- First piece of a robot arm's upper link: it joins the shoulder's two horns to a round spacer.
- Datum: middle of the shoulder axis; x along the axis, z along the link.
- Horns: faces at x ±29.5, each 21 across, four M2 threads on a 14 circle, and a pilot ring 7.96 across and 1.2 high. One drives, the other idles.
- Between the horns sit a servo and its seat, which reach 34 from the axis.
- Spacer: 25 across, its end face at z 44. It has two pegs of 2.3 and four holes for 2.2 tapping screws, all on a 14 circle, the screws at 45° to the pegs.
- Swings ±90° from upright. Screw heads on the turntable reach to 16.8 below the axis.
- Load: 1.21 N m held, 2.5 N m at stall.
- Yearly need: 2,000. Dry rooms.

With the link level, half the bracket's width hangs towards the turntable. At 32 mm wide it passes 0.8 mm above the screw heads, so that is as wide as it gets.

It is 2 mm 5052-H32, laser-cut, folded four times and anodised. A plain U would have a web 63 mm wide. Slanted facets at 30° from the cheeks cut the flat web to 47 mm, so less of it can flex between spacer and cheeks. The web's inner face is 42 mm from the axis, clear of the seat.

Only one cheek is driven, so the torque twists the web between that side and the spacer: 3 x 2.5 / (0.032 x 0.002²) = 59 MPa of shear at stall, about half of what makes 5052-H32 yield.

Each cheek has an 8.2 mm eye for the pilot and eight 2.2 mm holes. The web repeats the pattern with 2.4 mm holes, which take pegs and screws alike.

The model, in build123d:

```python
"""Shoulder bracket."""

import math
from build123d import *

THICK = 2  # every bend has an inner radius of one thickness
CLEAR_M2 = 2.2
CLEAR_TAPPING = 2.4
TIE_HOLE = 3
TIE_PITCH = 14
STRONG_T = 45
HORN_PCD, HORN_RISE = 14, 7  # its face stands this high over the case
HORN_EYE = 8.2
YOKE_IN = STRONG_T / 2 + HORN_RISE  # half the width inside the bracket
YOKE_R, YOKE_KNEE, YOKE_WEB, YOKE_SLANT = 16, 30, 44, 30
YOKE_TIE_Z, YOKE_SIDE_HOLE, FACET_HOLE_Y = 18, 12.5, 12


def both_sides(points):
    return [(side * x, y) for x, y in points for side in (1, -1)]


def folded(outside, t):
    """Section of a folded sheet: the metal lies to the left of the line through its outside corners."""
    corners = [Vector(p) for p in outside]
    normals = [Vector(0, 0, 1).cross(b - a).normalized() for a, b in zip(corners, corners[1:])]
    with BuildSketch() as section:
        with BuildLine():
            for depth in (0, t):  # the outer face, then the inner
                at, radius = corners[0] + normals[0] * depth, 2 * t - depth
                for corner, a, b in zip(corners[1:], normals, normals[1:]):
                    centre = corner + (a + b) * (2 * t / (1 + a.dot(b)))
                    bend = [centre - n * radius for n in (a, (a + b).normalized(), b)]
                    Line(at, bend[0])
                    ThreePointArc(*bend)
                    at = bend[2]
                Line(at, corners[-1] + normals[-1] * depth)
            for k in (0, -1):
                Line(corners[k], corners[k] + normals[k] * t)
        make_face()
    return section.sketch


def horn_pattern(hole=CLEAR_M2):
    """Eight screw holes round the eye for a horn's pilot."""
    with BuildSketch() as pattern:
        Circle(HORN_EYE / 2)
        with PolarLocations(HORN_PCD / 2, 8):
            Circle(hole / 2)
    return pattern.sketch


half = YOKE_IN + THICK
flat = half - (YOKE_WEB - YOKE_KNEE) * math.tan(math.radians(YOKE_SLANT))
with BuildPart() as bracket:
    with BuildSketch(Plane.XZ):
        add(folded([(half, -YOKE_R), (half, YOKE_KNEE), (flat, YOKE_WEB), (-flat, YOKE_WEB), (-half, YOKE_KNEE), (-half, -YOKE_R)], THICK))
    extrude(amount=YOKE_R, both=True)
    with BuildSketch(Plane.YZ):
        Circle(YOKE_R)
        Rectangle(2 * YOKE_R, YOKE_WEB, align=(Align.CENTER, Align.MIN))
        add(horn_pattern(), mode=Mode.SUBTRACT)
        with Locations(*both_sides([(TIE_PITCH / 2, YOKE_TIE_Z), (YOKE_SIDE_HOLE, 0)])):
            Circle(TIE_HOLE / 2, mode=Mode.SUBTRACT)
    extrude(amount=half, both=True, mode=Mode.INTERSECT)
    with BuildSketch(Plane.XY.offset(YOKE_WEB)):
        add(horn_pattern(CLEAR_TAPPING))
    extrude(amount=-THICK, mode=Mode.SUBTRACT)
    for side in (1, -1):
        with Locations(*[Location((side * (half + flat) / 2, y, (YOKE_KNEE + YOKE_WEB) / 2), (0, side * (90 - YOKE_SLANT), 0)) for y in (-FACET_HOLE_Y, FACET_HOLE_Y)]):
            Hole(TIE_HOLE / 2, THICK)

result = bracket.part
```
